Between a wearer's back and the flat painted aluminium front of his backpack, something must spread the pressure. Heights count from the pack's feet: a waist belt crosses the front up to 114 mm, a strap crosses it from 355 mm upward, and the front is 304 mm wide. The belt draws the pack against him with about 55 N for up to 40 minutes at a time, indoors, and 20 packs are built a year.

Foam is the plain choice here: it follows the back and needs no frame. I cut it flat from 10 mm sheet and glue it on, since the front is flat and nothing has to come off behind it.

Belt and strap leave 241 mm of height. A pad 220 mm tall, centred at 230 mm, runs from 120 to 340 mm and touches neither. It is 150 mm wide, about half the pack, which keeps it on the middle of the back.

At 55 N over some 32,500 mm² the mean pressure is 1.7 kPa, which is light. The corners have a 25 mm radius, because square foam corners are the first to peel when clothing rubs over them.

The part in CadQuery (millimetres):

```python
"""Back pad. The origin is the middle of its glued face, 230 mm above the pack's feet; y points up, z toward the wearer."""

import cadquery as cq

BACK_PAD = (150, 220, 10)


result = (
    cq.Workplane("XY")
    .box(*BACK_PAD, centered=(True, True, False))
    .edges("|Z")
    .fillet(25)
)
```
